Design the axle that joins a small drive gear to a robot's wheel. All positions are along the axle, from the inner end of the inner bearing.

Two ball bearings with 4 mm bores sit at 0 to 4 mm and 21 to 25 mm; their inner rings are 5.6 mm outside. A gear 16.7 mm long fills the gap between them and has one M3 set screw at 10.15 mm. The wheel hub's bore runs from 26 to 33.5 mm, with two M3 set screws at 28.5 mm, a quarter turn apart. Both bores are 4 mm H7.

The gear is held in place while the axle is pushed in from the wheel's side, and its set screw can't be seen well, so the axle must find its own depth. Worst loads are 12.4 N across the wheel at 33 mm and 0.35 N m at stall. It runs indoors near dilute ethanol. 24 a year.

The end that carries the gear has to pass through two 4 mm bearings, so the shaft is one diameter, 4 mm ground to h6, with a single collar. The collar is 5.4 mm across and 0.85 mm thick. It stops the hub on one side and meets the outer bearing on the other, with 0.15 mm to spare. At that depth the flat lies under the gear's set screw. Being smaller than the inner ring, it can't rub on the rest of the bearing.

Two flats, 4 mm long and 0.5 mm deep, take the gear's screw and one hub screw; the second hub screw grips the round.

The bar is 303 stainless, which turns well and doesn't rust. Bending at the outer bearing is 12.4 x 10 = 124 N mm, or 20 MPa. Stall torque gives 28 MPa in the round shaft, and up to half more at a flat. The axle is 34 mm long, flush with the outer end of the hub's bore.

The model, in build123d:

```python
"""Axle. Its collar stops the hub, and meets the outer bearing when the flat lies under the gear's set screw.
z = 0 is the axle's inner end, which stands 0.5 mm out of the inner bearing: take 0.5 from a z to get the brief's position.
Names that end in _Y are measured from the robot's middle."""

from build123d import *

EDGE = 0.3  # lead-in chamfer
ANGLE_T = 2
WHEEL_Y = 40
WEB_Z, WEB_T = 5, 2.5  # from the hub's inner face
HUB_SCREW_Z = WEB_Z / 2
BORE, SHAFT_D, FLAT = 4, 3.99, 1.5  # H7 bores, h6 shafts, flats from the axis
FLAT_L = 4
PLATE_Y = 36
BRACKET_Y = 15
BEARING_W = 4
FLANGE_T = 1
INNER_BEARING_Y = BRACKET_Y + ANGLE_T + FLANGE_T
OUTER_BEARING_Y = PLATE_Y - FLANGE_T
AXLE_Y = INNER_BEARING_Y - BEARING_W - 0.5
AXLE_L = WHEEL_Y + WEB_Z + WEB_T - AXLE_Y
NOSE_D = 5.4
END_FLOAT = 0.15
GEAR_Y = INNER_BEARING_Y + END_FLOAT
AXLE_COLLAR = (OUTER_BEARING_Y + BEARING_W + END_FLOAT - AXLE_Y, WHEEL_Y - AXLE_Y)
GEAR_SCREW_Z = 6
UP = (Align.CENTER, Align.CENTER, Align.MIN)
AXLE_FLATS = (GEAR_Y + GEAR_SCREW_Z - AXLE_Y, WHEEL_Y + HUB_SCREW_Z - AXLE_Y)

with BuildPart() as axle:
    Cylinder(SHAFT_D / 2, AXLE_L, align=UP)
    chamfer(axle.edges().filter_by(GeomType.CIRCLE), EDGE)
    with Locations((0, 0, AXLE_COLLAR[0])):
        Cylinder(NOSE_D / 2, AXLE_COLLAR[1] - AXLE_COLLAR[0], align=UP)
    with Locations(*((FLAT, 0, z) for z in AXLE_FLATS)):
        Box(BORE, BORE, FLAT_L, align=(Align.MIN, Align.CENTER, Align.CENTER), mode=Mode.SUBTRACT)

result = axle.part
```
